Inside a rover's closed body, a motor driver, a contactor, a relay and a circuit board need a common carrier that is wired on the bench and lifted in whole from above, between flanges 304 mm apart, before the body is closed. From the carrier's middle, x across the body, two shelves begin at x ±130 and end at the walls, x ±200, with M5 threads at x ±141, y ±64. The board's M3 holes are at x -132 and -52, y -16 and 44. The driver's M4 feet are at x -32 and 44, y -36 and 20. Contactor and relay have M4 feet at x 62 and 122, at y 32 and y -36. Leads rise beyond y -90 and y 87. Jolts load the middle with about 50 N. Two are needed a year.

The carrier bridges 260 mm between the shelves. A flat 2 mm sheet, 164 wide, would sag 50 × 260³ / (48 × 69,000 × 109) = 2.4 mm under a 50 N jolt. Turning up a 16 mm skirt along each long edge cuts that to under 0.1 mm at the edges. Between them the sheet still dips by 0.17 × 50 × 164² / (69,000 × 2³) = 0.4 mm. Half a millimetre in all does the units no harm, so 2 mm 5052 is enough and two bends do the work. The skirts point upward, which leaves the underside flat on the shelves.

At 302 × 164 mm it passes the flanges with 1 mm a side, laps each shelf by 21 mm and stays clear of the leads on both sides. The four fixing holes are 6.5 mm for M5, to take up the scatter between two separately mounted shelves.

The other holes are sized for pressed-in hardware: 4.2 mm for the board's stand-offs, 5.4 mm for M4 nuts. Every unit can then be screwed down from above, with no spanner underneath.

CAD program (build123d, mm):

```python
"""Rear tray."""

from build123d import *

CLEAR = {3: 3.4, 4: 4.5, 5: 5.5, 6: 6.6, 8: 9, 10: 11}
CLINCH_HOLE = {3: 4.2, 4: 5.4, 5: 6.4, 6: 8.7}
PANEL_T, PANEL_R = 2, 2
TRAY_W = 302
TRAY_L = 164
TRAY_SKIRT = 16
TRAY_SCREW = (141, 64)
BOARD_MARGIN = 5
CONTROL_BOARD, CONTROL_AT = (90, 70), (-92, 14)  # size; place on the rear tray
DRIVER_AT, DRIVER_SCREWS = (6, -8), (76, 56)
CONTACTOR_AT, RELAY_AT, EAR_SCREW = (92, 32), (92, -36), 30


def beside(points, gaps):
    """The polyline that runs to the left of points, one gap for each leg."""
    legs = [(Vector(b) - Vector(a)).normalized() for a, b in zip(points, points[1:])]
    normals = [Vector(-v.Y, v.X) for v in legs]
    moved = [Vector(points[0]) + normals[0] * gaps[0]]
    for p, m, n, g, h in zip(points[1:], normals, normals[1:], gaps, gaps[1:]):
        cross = m.X * n.Y - m.Y * n.X
        moved.append(Vector(p) + Vector(g * n.Y - h * m.Y, h * m.X - g * n.X) / cross)
    moved.append(Vector(points[-1]) + normals[-1] * gaps[-1])
    return [(v.X, v.Y) for v in moved]


def corner(sketch, point):
    return sketch.vertices().sort_by_distance((*point, 0))[0]


def bent(points, t, r):
    """Section of a bent sheet: points run along one face, the metal lies to their left, r is the inside radius."""
    other = beside(points, [t] * len(points))
    with BuildSketch() as section:
        Polygon(*points, *other[::-1], align=None)
        for a, b, c, twin in zip(points, points[1:], points[2:], other[1:]):
            left = (b[0] - a[0]) * (c[1] - b[1]) > (b[1] - a[1]) * (c[0] - b[0])
            fillet(corner(section, twin if left else b), r)
            fillet(corner(section, b if left else twin), r + t)
    return section.sketch


def corners_of(w, l):
    return [(sx * w / 2, sy * l / 2) for sx in (-1, 1) for sy in (-1, 1)]


def shifted(points, by):
    return [(x + by[0], y + by[1]) for x, y in points]


def ears(at):
    return shifted([(-EAR_SCREW, 0), (EAR_SCREW, 0)], at)


def board_holes(size):
    return corners_of(size[0] - 2 * BOARD_MARGIN, size[1] - 2 * BOARD_MARGIN)


TRAY_SCREWS = corners_of(2 * TRAY_SCREW[0], 2 * TRAY_SCREW[1])
CONTROL_HOLES = board_holes(CONTROL_BOARD)
REAR_UNIT_HOLES = shifted(corners_of(*DRIVER_SCREWS), DRIVER_AT) + ears(CONTACTOR_AT) + ears(RELAY_AT)
standoffs = shifted(CONTROL_HOLES, CONTROL_AT)
units = REAR_UNIT_HOLES

with BuildPart() as tray:
    with BuildSketch(Plane.YZ):
        add(bent([(-TRAY_L / 2, TRAY_SKIRT), (-TRAY_L / 2, 0), (TRAY_L / 2, 0), (TRAY_L / 2, TRAY_SKIRT)], PANEL_T, PANEL_R))
    extrude(amount=TRAY_W / 2, both=True)
    for holes, d in ((TRAY_SCREWS, CLEAR[5] + 1), (standoffs, CLINCH_HOLE[3]), (units, CLINCH_HOLE[4])):
        with Locations(*holes):
            Hole(d / 2, PANEL_T + 1)

result = tray.part
```
